- The flat surface on which a 280 mm conveyor belt slides, at up to 20 m/min, all day.
- Side rails: inner faces 290 mm apart. Datum: one end of the rails, at roller-axis height.
- End rollers of 31.75 mm diameter have their axes at 16 and 1,079 mm. The belt must run level from their tops.
- On a longer conveyor two beds follow each other at a pitch of 1,025 mm.
- M4 screws come through both rails at axis height, at 70, 330, 765 and 1,025 mm. Behind the rails nobody can hold a nut.
- Load: a 3 kg product plus a 19 N press from above.
- 120 a year.

A belt rubbing all day would wear through paint or zinc, so the bed is bare 304 stainless, 1.52 mm thick, laser cut and bent.

It is a shallow channel 290 mm wide. The top lies 15.9 mm above the axis, level with the rollers. The lips reach 24 mm down, far enough to pass the screw line with 8 mm below it, and they stiffen the edges. If the whole 49 N stood on one point in the middle, the sheet would give about 1 mm; a real product spreads it.

The bed runs from 36 to 1,059 mm. That leaves 4 mm to each roller, and 2 mm between two beds in a row. The belt runs onto these ends, and top edges left square, as the laser leaves them, would scrape its underside. So the top edge at both ends is rounded by 0.5 mm, on the flat blank and across its whole width, and left free of burr. The flat tops of two beds in a row are then 3 mm apart, which the belt bridges.

Each lip has four 5.4 mm holes for pressed-in M4 nuts, so the screws go in from outside. The nuts have to be a hardened stainless type, since plain steel ones are not hard enough to press into this sheet.

CAD program (build123d, mm):

```python
"""Slider bed."""

from functools import cache
from build123d import *

RIGHT, LEFT, BACK, FRONT, UP, DOWN = (Vector(v) for v in ((1, 0, 0), (-1, 0, 0), (0, 1, 0), (0, -1, 0), (0, 0, 1), (0, 0, -1)))
STANDING = (Align.CENTER, Align.CENTER, Align.MIN)
CUT = Mode.SUBTRACT
SHEET = 1.52
THIN_PLATE = 4.76
CLINCH_HOLE = {4: 5.4, 5: 6.4}
CONVEYOR_W = 340
RAIL_W = 25
INFEED_L = 1095
INFEED_BED_SCREWS = (70, 330, 765, 1025)
ROLLER_D = 31.75
BED_IN = 36
BED_LIP = 24
BED_ROUND = 0.5  # on the top edge at both ends, which the belt runs onto


def on(at, normal=UP, along=None):
    """The place at a point with its z along normal, and its x along the given way."""
    return Location(Plane(at, x_dir=along, z_dir=normal))


def pegs(d, length, spots=((0, 0, 0),), way=UP, mode=Mode.ADD):
    with Locations(*[on(spot, way) for spot in spots]):
        Cylinder(d / 2, length, align=STANDING, mode=mode)


def holes(d, depth, spots=((0, 0, 0),), way=UP):
    pegs(d, depth, spots, way, CUT)


def folded(path, t, span, plane=Plane.XZ):
    """Sheet of thickness t that lies left of a path of corners; span: its limits along the plane's normal. Plate takes a wider bend."""
    radius = t if t < THIN_PLATE else round(1.5 * t)
    near = [Vector(p) for p in path]
    lefts = [UP.cross(b - a).normalized() for a, b in zip(near, near[1:])]
    far = [p + (u + v) * (t / (1 + u.dot(v))) for p, u, v in zip(near, lefts[:1] + lefts, lefts + lefts[-1:])]
    with BuildSketch() as section:
        Polygon(*near, *far[::-1], align=None)
        for p, q, u, v in zip(near[1:], far[1:], lefts, lefts[1:]):
            inner, outer = (q, p) if u.cross(v).Z > 0 else (p, q)
            fillet(section.vertices().sort_by_distance(outer)[0], radius + t)
            fillet(section.vertices().sort_by_distance(inner)[0], radius)
    extrude(plane.offset(span[0]).location * section.sketch, span[1] - span[0], dir=plane.z_dir)


def slider_bed(length, screws):
    w, top = CONVEYOR_W / 2 - RAIL_W, ROLLER_D / 2  # under the belt
    with BuildPart() as bed:
        folded([(w, top - BED_LIP), (w, top), (-w, top), (-w, top - BED_LIP)], SHEET, (BED_IN, length - BED_IN), Plane.YZ)
        fillet(bed.edges().filter_by(Axis.Y).group_by(Axis.Z)[-1], BED_ROUND)  # it runs on round the bends and down the lips
        holes(CLINCH_HOLE[4], 2 * w, [(x, -w, 0) for x in screws], BACK)
    return bed.part


@cache
def make_slider_bed():
    return slider_bed(INFEED_L, INFEED_BED_SCREWS)


result = make_slider_bed()
```
